A wind turbine's generator housing turns round a standing neck. This part closes it from below, turns with it, and lets a bolt lock the rotor for service. Depths are below the housing's end face.

- Housing: 117 mm across, 80 mm bore, six M5 threads on a 100 mm circle. An O-ring groove in its end face reaches out to radius 42.7 mm.
- Bearing: the outer ring, 80 mm, ends 2 mm inside the bore. The part keeps the rotor from lifting, with 0.2 mm of play, and must not touch the inner ring.
- Lip seal: 62 × 5 mm, running on the 50 mm neck. The neck widens to 55 mm at depth 7.
- Lock bolt: 9 mm nose at radius 50 mm, pushed up by hand from depth 8.5 to 0.5. Side load 1.34 kN.
- The braked rotor still creeps at an estimated 8 rpm.
- Rain, IP65; 1,500 a year.

The bolt has to find its place while the rotor creeps, so round holes won't do. Six slots, 10 mm wide and 20° long between their end centres, lie on the bolt's radius. At 8 rpm, or 48° a second, each stays over the bolt for 0.4 s. They cut right through the 6 mm plate, but their inner edge is at radius 45 mm, outside the O-ring, so the housing stays sealed.

About 4.5 mm of the nose's straight side bears on a slot: 1.34 kN / (9 × 4.5 mm) = 33 MPa, which is light for 6061-T6.

The six M5 screws sit on the same circle as the bolt, which rests only 2.5 mm below the cover. Their heads are therefore countersunk.

A spigot rises 1.8 mm into the housing, which leaves the 0.2 mm of play. Inside 72 mm its face is cut back, so it can touch only the outer ring. The blank is a laser-cut ring; turning both sides gives it the spigot and the seal's seat.

The model, in CadQuery:

```python
"""Bottom cover. Carries the lip seal and keeps the rotor from lifting. Its slots, outside the O-ring, take the lock bolt. Z points up, and the housing's end face is at z = -41."""

import math
import cadquery as cq

CLEAR = {3: 3.4, 4: 4.5, 5: 5.5, 6: 6.6, 8: 9.0, 12: 13.5}  # ISO 273 medium
SINK = {5: 11.2, 8: 18}  # countersinks for ISO 10642
BOSS_D = 117
BOSS_BOTTOM = -41
RIBS = 6
PILOT_PLAY = 0.05  # on each side of the spigot
BEARING_D = 80
LOWER_BEARING_Z = -39
SHOULDER_BORE = 72
END_PLAY = 0.2
BOTTOM_COVER_T, COVER_RELIEF = 6, 0.5
GEN_BOTTOM = BOSS_BOTTOM - BOTTOM_COVER_T
BOSS_PCD, COVER_M = 100, 5
SEAL_D = 62
SEAL_W = 5
SEAL_STOP_D = 58
BOLT_R = 50
SLOT_W, SLOT_ARC = 10, 20  # long, so that the bolt finds one while the braked rotor creeps
SLOT_ANGLES = [(k + 0.5) * 360 / RIBS for k in range(RIBS)]
EDGE_CHAMFER, SPIGOT_CHAMFER = 0.5, 0.3


def polar(r, angle):
    return r * math.cos(math.radians(angle)), r * math.sin(math.radians(angle))


spigot, top = (BEARING_D - 2 * PILOT_PLAY) / 2, LOWER_BEARING_Z - END_PLAY
part = (
    cq.Workplane("XZ")
    .polyline([
        (SEAL_D / 2, GEN_BOTTOM + EDGE_CHAMFER),
        (SEAL_D / 2 + EDGE_CHAMFER, GEN_BOTTOM),
        (BOSS_D / 2 - EDGE_CHAMFER, GEN_BOTTOM),
        (BOSS_D / 2, GEN_BOTTOM + EDGE_CHAMFER),
        (BOSS_D / 2, BOSS_BOTTOM),
        (spigot, BOSS_BOTTOM),
        (spigot, top - SPIGOT_CHAMFER),
        (spigot - SPIGOT_CHAMFER, top),
        (SHOULDER_BORE / 2, top),
        (SHOULDER_BORE / 2, top - COVER_RELIEF),
        (SEAL_STOP_D / 2, top - COVER_RELIEF),
        (SEAL_STOP_D / 2, GEN_BOTTOM + SEAL_W),
        (SEAL_D / 2, GEN_BOTTOM + SEAL_W),
    ])
    .close()
    .revolve(360, (0, 0, 0), (0, 1, 0))
)

part = (
    part.faces("<Z").workplane()
    .polarArray(BOSS_PCD / 2, 0, 360, RIBS)
    .cskHole(CLEAR[COVER_M], SINK[COVER_M], 90)
)

inner, outer = BOLT_R - SLOT_W / 2, BOLT_R + SLOT_W / 2
slot = (
    cq.Workplane("XY", origin=(0, 0, GEN_BOTTOM))
    .moveTo(*polar(inner, -SLOT_ARC / 2))
    .threePointArc((inner, 0), polar(inner, SLOT_ARC / 2))
    .tangentArcPoint(polar(outer, SLOT_ARC / 2), relative=False)
    .tangentArcPoint(polar(outer, -SLOT_ARC / 2), relative=False)
    .tangentArcPoint(polar(inner, -SLOT_ARC / 2), relative=False)
    .close()
    .extrude(BOTTOM_COVER_T)
)
for angle in SLOT_ANGLES:
    part = part.cut(slot.rotate((0, 0, 0), (0, 0, 1), angle))

result = part
```
